- Small holder that lets a nose pad of a pair of eyeglasses settle to the slope of the nose.
- Datum: the axis of the pad's screw, which runs front to back.
- The pad has a lug 1.9 mm high and 1.1 mm thick, rounded about the axis, with a 1.1 mm hole. The back of the pad lies 1.55 mm from the axis.
- The screw is M1.0 x 0.25, 3 mm long, with a 1.6 mm head at the rear.
- The pad must rock 10 degrees each way about the screw and 5 degrees across it, and stop there.
- A soft steel wire, 1.1 mm thick, comes down onto the top, 0.4 mm ahead of the lug's middle and 0.2 mm past the axis, away from the pad. It can be cut to length.
- Load: about 0.12 N in wear. Sweat.
- 40,000 a year, for both sides.

The pocket sets the pad's freedom. It is 2.3 mm high and ends 1.05 mm from the screw, so a 1.9 mm lug meets its edge after 10 degrees. At 1.3 mm wide it leaves 0.1 mm on each side of the lug, which allows about 5 degrees across.

The box is 3.0 mm wide, so the screw ends flush. The pocket is off centre in it: the front wall is 1.15 mm thick and takes 4.6 turns of thread, while the rear wall needs only 0.55 mm under the head.

Outside it is 3.2 mm high, round about the screw and square toward the pad. That leaves 0.45 mm above and below the pocket, and a broad top for the wire to be welded to.

I mould it in 316 stainless with the pocket open toward the pad, then drill across and tap the front wall. It is symmetric top to bottom, so it serves both sides.

The model, in CadQuery:

```python
"""Pad box. Z is the axis of the pad's screw and points to the rear; the lug's middle is at Z = 0, the pad toward -X."""

import cadquery as cq

BOX_H, BOX_EDGE = 3.2, 0.4
BOX_W = 3
BOX_MOUTH = 1.05
THREAD_WALL = 1.15
POCKET_H = 2.3
POCKET_W = 1.3
BOX_FRONT = -POCKET_W / 2 - THREAD_WALL
PAD_SCREW = (1, 0.25, 3, 1.6, 0.5)
PLAY = 0.1
PAD_BORE = PAD_SCREW[0] + PLAY


def tab(height, reach, z):
    """Outline of box and pocket: round about the pad screw, square toward the pad."""
    return (
        cq.Workplane("XY", origin=(0, 0, z))
        .moveTo(-reach, -height / 2)
        .lineTo(0, -height / 2)
        .threePointArc((height / 2, 0), (0, height / 2))
        .lineTo(-reach, height / 2)
        .close()
    )


machined = True

pocket = tab(POCKET_H, BOX_MOUTH, -POCKET_W / 2).extrude(POCKET_W)
box = (
    tab(BOX_H, BOX_MOUTH, BOX_FRONT)
    .extrude(BOX_W)
    .faces("|Z")
    .edges("not <X")
    .fillet(BOX_EDGE)
    .cut(pocket)
)
if machined:
    box = (
        box.faces(">Z")
        .workplane(origin=(0, 0, 0))
        .cboreHole(PAD_SCREW[0], PAD_BORE, BOX_W / 2)
    )

result = box
```
